On the back of a therapy glove's finger, two hard bases, each 14 mm long and 15 mm wide, are tacked to cloth with their middles 34.4 mm apart when the joint is 8 degrees past straight. This part is the cloth between those middles, where it meets the next lengths; a bellows above it pushes the bases apart, and it has to hold them so that the finger curls by up to 98 degrees. The wearer's joint lies 8 mm below the cloth's middle, so the cloth must also stretch, costing no more than 0.08 N m; the stitches nearest the joint leave 23.6 mm free, and a zigzag seam takes 3.9 mm along each edge. The yearly need is 40,000.

Curling by 98 degrees round a joint 8 mm below draws the cloth out by 1.71 x 8 = 13.7 mm. Over 23.6 mm of free length that is 58%, which rules out woven tape and calls for faced neoprene.

At 2 mm thick and 27 mm wide its section is 54 mm². With a modulus of about 0.3 MPa it pulls with 54 x 0.3 x 0.58 = 9.4 N, which at 8 mm costs 0.075 N m, just inside the limit. Thicker cloth would break it.

The width follows from the edges: two seams of 3.9 mm and a 15 mm base leave 2.1 mm clear on each side. The blank is a plain rectangle 34.4 mm long, cut on a steel-rule die. It is sewn in flat and needs no forming: the 8 degrees in the model are how it lies when the finger is drawn back. On that radius of 125 mm its faces stretch or shrink by only 1 / 125 = 0.8%, which limp cloth takes by itself, and its length is that of the drawn-back finger, so that no slack is left to wrinkle.

The model, in FreeCAD:

```python
"""Short finger strip."""

import math
import FreeCAD as App
import Part
from FreeCAD import Vector

CLOTH = 2
BELLOWS = {"short": (16, 8), "long": (19, 12)}
BLOCK_L = 17
CHAIN_Z = 9.5  # the chain's axis over the cloth
STRIP_W = 27


def chain_radius(size):
    length, angle = BELLOWS[size]
    return length / 2 / math.tan(math.radians(angle / 2))


def strip_bend(size):
    return BLOCK_L / 2, BELLOWS[size][1], chain_radius(size) + CHAIN_Z


def rolled(length, width, bend, thickness=CLOTH):
    """Cloth with its face at z = 0, rolled up across x, with a flat of the given length on each side of the bend."""
    x, angle, radius = bend

    def point(turn, depth, along=0):
        """A point of the side, so far round the bend, under the face and along the flat."""
        a = math.radians(turn)
        r = radius + depth
        return Vector(
            x + r * math.sin(a) + along * math.cos(a),
            -width / 2,
            radius - r * math.cos(a) + along * math.sin(a),
        )

    face_start, face_end = point(0, 0, -length), point(angle, 0, length)
    back_start, back_end = point(0, thickness, -length), point(angle, thickness, length)
    side = Part.Wire([
        Part.makeLine(face_start, point(0, 0)),
        Part.Arc(point(0, 0), point(angle / 2, 0), point(angle, 0)).toShape(),
        Part.makeLine(point(angle, 0), face_end),
        Part.makeLine(face_end, back_end),
        Part.makeLine(back_end, point(angle, thickness)),
        Part.Arc(point(angle, thickness), point(angle / 2, thickness), point(0, thickness)).toShape(),
        Part.makeLine(point(0, thickness), back_start),
        Part.makeLine(back_start, face_start),
    ])
    return Part.Face(side).extrude(Vector(0, width, 0))


size = "short"

result = rolled(BLOCK_L / 2, STRIP_W, strip_bend(size))
Part.show(result)
```
